- In a station that turns workpieces end for end, this piece joins a swinging neck to the gripper that hangs from it.
- Datum: centre of the neck's flat top, 56 wide and 30 deep. The neck has two M6 threads 38 apart and two 5 mm dowel positions 14 apart, all on its long centre line.
- The gripper's centre lies 100 to the right and 107 in front; its mounting face is level with the neck's top and looks up. Its base is 42 wide and 64 deep. Two 5 mm dowels stand 25 in front of and behind its centre. Two M4 screws come up from below at the front right and rear left corners, 31 apart across and 50 front to back, and reach 9 past the face.
- Gripper and work weigh 3 kg and swing 180° in a second.
- Coolant mist; 60 a year.

Both mounting faces lie in one plane, so a flat plate does the job with no bend or step. I cut it by laser from 12 mm 6061, then drill, ream and tap it.

The outline runs straight from the neck's top to a 48 x 64 pad over the gripper. It is 62 wide at the neck, where the moment is greatest, and widens towards the pad. The gripper's centre is √(100² + 107²) = 146 away, so 30 N bends the plate with 4.4 N m: about 3 MPa, and 0.05 mm of sag. Aluminium keeps down the mass that the swivel has to stop.

Thickness follows from the screws: the gripper's M4 screws reach 9 mm in, and 12 gives them full thread. The four 5 mm dowel holes are reamed through from one side in one setting, which ties the gripper's place to the neck's. Plain 6.6 holes take the neck's screws.

The model, in FreeCAD:

```python
"""Turn arm. Its origin is the middle of the neck's top; the gripper hangs under its far end."""

import FreeCAD as App
import Part
from FreeCAD import Vector

UP = Vector(0, 0, 1)
RIGHT = Vector(1, 0, 0)


def both(size, middle=0):
    return [middle - size, middle + size]


def grid(xs, ys, zs):
    """Every point of three lists of coordinates; a single number stands for a list of one."""
    xs, ys, zs = (v if isinstance(v, (list, tuple)) else [v] for v in (xs, ys, zs))
    return [Vector(x, y, z) for x in xs for y in ys for z in zs]


def placed(places, points):
    """A hole pattern as it lies at each of the places."""
    return [at.multVec(p) for at in places for p in points]


CLEAR = {3: 3.4, 4: 4.5, 5: 5.5, 6: 6.6, 8: 9, 10: 11}  # ISO 273, medium
HEAD_W = 64
GRIPPER_HOLES, GRIPPER_PINS = [Vector(15.5, 25, 0), Vector(-15.5, -25, 0)], grid(0, both(25), 0)
TURN_NECK = (56, 30)
TURN_ARM_T, TURN_ARM_HEAD, TURN_THROW = 12, (48, HEAD_W), Vector(100, -107, 0)  # the throw runs from the neck's centre to the gripper's
TURN_ARM_BOLTS, TURN_ARM_PINS = grid(both(19), 0, 0), grid(both(7), 0, 0)


def holes(shape, points, way, d, depth):
    """Plain holes that start at the points and run along way."""
    return shape.cut([Part.makeCylinder(d / 2, depth, p, way) for p in points])


def outline(corners, height, radius):
    """A plate on the XY plane with rounded corners."""
    plate = Part.Face(Part.makePolygon([*corners, corners[0]])).extrude(UP * height)
    return plate.makeFillet(radius, [e for e in plate.Edges if e.BoundBox.ZLength > height / 2])


TURN_GRIPPER = App.Placement(TURN_THROW, App.Rotation(RIGHT, 180))

(x, y), (u, v) = (size / 2 for size in TURN_NECK), (size / 2 for size in TURN_ARM_HEAD)
(left, right), (front, rear) = both(u, TURN_THROW.x), both(v, TURN_THROW.y)
arm = outline([Vector(-x, y), Vector(-x, -y), Vector(left, front), Vector(right, front), Vector(right, rear), Vector(x, y)], TURN_ARM_T, 3)
arm = holes(arm, TURN_ARM_BOLTS, UP, CLEAR[6], TURN_ARM_T)
arm = holes(arm, TURN_ARM_PINS + placed([TURN_GRIPPER], GRIPPER_PINS), UP, 5, TURN_ARM_T)
arm = holes(arm, placed([TURN_GRIPPER], GRIPPER_HOLES), UP, 4, TURN_ARM_T)

result = arm
Part.show(result)
```
